Under the toe of each of a toy robot's shoes, something must carry the front of the foot and follow the floor freely while the heel's wheels drive. 200,000 a year.

Interfaces, from the middle of the shoe and the floor:
- A fixed steel pin, 2.0 mm thick, lies across the shoe 5.5 mm above the floor.
- The shoe holds the pin in bosses whose faces are 7.25 mm to each side of the middle.
- The window in the sole is 12.4 mm long, fore and aft, and 15 mm wide, 7.5 mm to each side of the middle.
- The foot also turns on the spot, so the part must scrub sideways without catching.
- Load: about 0.6 N in use, 12 N when a child leans on the robot.
- It runs dry on hard floors at up to 0.2 m/s, in household dust.

Grip would only hinder this part, since it is dragged sideways in every turn. It is therefore bare acetal, which slides on the floor and runs dry on a steel pin.

The pin's height fixes the diameter at 11 mm, which leaves 0.7 mm at each end of the window. At 14 mm long it fills the space between the bosses with 0.25 mm at each side, so it needs no washers. The rim falls by 0.1 mm in radius from the middle to near each end, and the ends are bevelled, so that no sharp edge catches in a turn.

The 2.2 mm bore runs the whole length, which keeps the roller from tilting on its pin. It is injection moulded, with the mould parting in its middle. A solid roller would sink, so it is cored from both ends and leaves a thin rim, a slim hub and a 1.8 mm web between them.

The part in build123d (millimetres):

```python
"""Roller, drawn on end: z runs along the pin, and the origin is the roller's middle, 5.5 mm above the floor."""

from build123d import *

LEAD_IN = 0.3
RUN_D = 2.2
ROLLER_D = 11
ROLLER_HALF = 7
HUB_D = 4.4


def turned(profile, at=(0, 0, 0), axis=(0, 0, 1)):
    """A solid of revolution from points (radius, height)."""
    face = Face(Wire.make_polygon([(r, 0, z) for r, z in profile]))
    return Plane(at, z_dir=axis).location * Solid.revolve(face, 360, Axis.Z)


def bore(d, z0, z1):
    """A bore with a lead-in at each end."""
    r = d / 2
    return turned([(0, z0), (r + LEAD_IN, z0), (r, z0 + LEAD_IN), (r, z1 - LEAD_IN), (r + LEAD_IN, z1), (0, z1)])


r = ROLLER_D / 2
with BuildPart() as roller:
    with BuildSketch(Plane.XZ):
        Polygon((0, 0), (r, 0), (r - 0.1, ROLLER_HALF - 0.4), (r - 0.3, ROLLER_HALF), (r - 1.4, ROLLER_HALF), (r - 1.5, 0.9),
                (HUB_D / 2 + 0.15, 0.9), (HUB_D / 2, ROLLER_HALF), (0, ROLLER_HALF), align=None)
    revolve(axis=Axis.Z)
    mirror(about=Plane.XY)
    add(bore(RUN_D, -ROLLER_HALF, ROLLER_HALF), mode=Mode.SUBTRACT)

result = roller.part
```
